Earth has to run through a plug-in tap-off unit without a fuse or a switch, from the outlet jaw to an M8 cable terminal. Taking the jaw's centre as zero, the terminal is 110 mm along and 17 mm outward, with a washer 18 mm across, in a lane 23.5 mm wide; the jaw's foot, 18 mm long and 15 mm wide, sits on the conductor's rear face. The insulating deck has pilots for 3.5 mm screws at 35.7 mm along and 11.3 mm outward, and at 90 mm along and 17 mm outward, but nothing else to locate the conductor. A fault peaks at 11 kA with the next conductor 25 mm away at the closest, no section may fall below the phases' 29 mm², and 10,000 units are built a year.

An unbroken earth path is best made as one piece, with no joint between jaw and lug that could work loose. I pierce and blank it from 3 mm copper strip and silver-plate it with its jaw.

- **Shape:** 15 mm wide and flat, with a crank from 17 to 45 mm along that makes the 17 mm step. The jaw's foot ends at 9 mm, so it lies on a straight length.
- **Neck:** the crank is 14 mm wide, and a 3.7 mm hole in it leaves 10.3 x 3 = 31 mm², above the 29 asked.
- **Two screws:** they are 55 mm apart and keep the bar from turning, since the deck has no pegs here. In a fault the bar feels at most 2 × 10⁻⁷ × 11,000² / 0.025 = 970 N/m, about 130 N on its 131.5 mm.
- **Pad:** 21 mm square, so the washer bears fully and the lane still clears it.

CAD program (build123d, mm):

```python
"""Earth bar. Earth is neither fused nor switched.

The jaw's centre is at X = -60, Y = 50; X runs along, Y outward, and the rear face, which takes the jaw, is at Z = 3.
"""

from build123d import *

CUT = Mode.SUBTRACT
SIDES = (1, -1)
BUS_PITCH = 25
FUSE_X = -60
TERMINAL_X = 50
OUTER_Y = 67
BAR_T, BAR_W, BAR_HOLE, JAW_W, LUG_PAD, LUG_HOLE = 3, 15, 3.7, 18, 21, 8.4  # pads for M8 lugs
CRANK_OUT = (-40, -12)
BAR_SCREW_X = 30
BLANK_R = 1.4
THROUGH_HOLES = [((CRANK_OUT[0] + 2 * CRANK_OUT[1]) / 3 - 3, (2 * BUS_PITCH + 2 * OUTER_Y) / 3), (BAR_SCREW_X, OUTER_Y)]


def shape(points, r=0):
    """A polygon with rounded corners."""
    turn = sum(a[0] * b[1] - a[1] * b[0] for a, b in zip(points, [*points[1:], points[0]]))
    with BuildSketch() as sketch:
        Polygon(*(points if turn > 0 else points[::-1]), align=None)
        if r:
            fillet(sketch.vertices(), r)
    return sketch.sketch


def rect(x0, x1, y0, y1, r=0):
    return shape([(x0, y0), (x1, y0), (x1, y1), (x0, y1)], r)


def centred(x, y, half_x, half_y, r=0):
    return rect(x - half_x, x + half_x, y - half_y, y + half_y, r)


def rounds(points, d, z0, z1, mode=Mode.ADD):
    with Locations([(x, y, (z0 + z1) / 2) for x, y in points]):
        Cylinder(d / 2, abs(z1 - z0), mode=mode)


def flat_bar(path, holes, pad=False):
    """A bar along the path; with pad, it ends in a pad for a lug."""
    with BuildPart() as bar:
        with BuildSketch() as blank:
            mitres = [0] + [(c[1] - a[1]) / 15 for a, c in zip(path, path[2:])] + [0]
            edges = [[(x - s * m, y + s * BAR_W / 2) for (x, y), m in zip(path, mitres)] for s in SIDES]
            add(shape(edges[0] + edges[1][::-1]))
            if pad:
                add(centred(*path[-1], LUG_PAD / 2, LUG_PAD / 2))
            fillet(blank.vertices(), BLANK_R)
        extrude(amount=BAR_T)
        rounds(holes, BAR_HOLE, 0, BAR_T, CUT)
        if pad:
            rounds(path[-1:], LUG_HOLE, 0, BAR_T, CUT)
    return bar.part


TAIL = JAW_W / 2 + 2

y = 2 * BUS_PITCH

result = flat_bar([(FUSE_X - TAIL, y), (CRANK_OUT[0] - 3, y), (CRANK_OUT[1] - 3, OUTER_Y), (TERMINAL_X, OUTER_Y)], THROUGH_HOLES, pad=True)
```
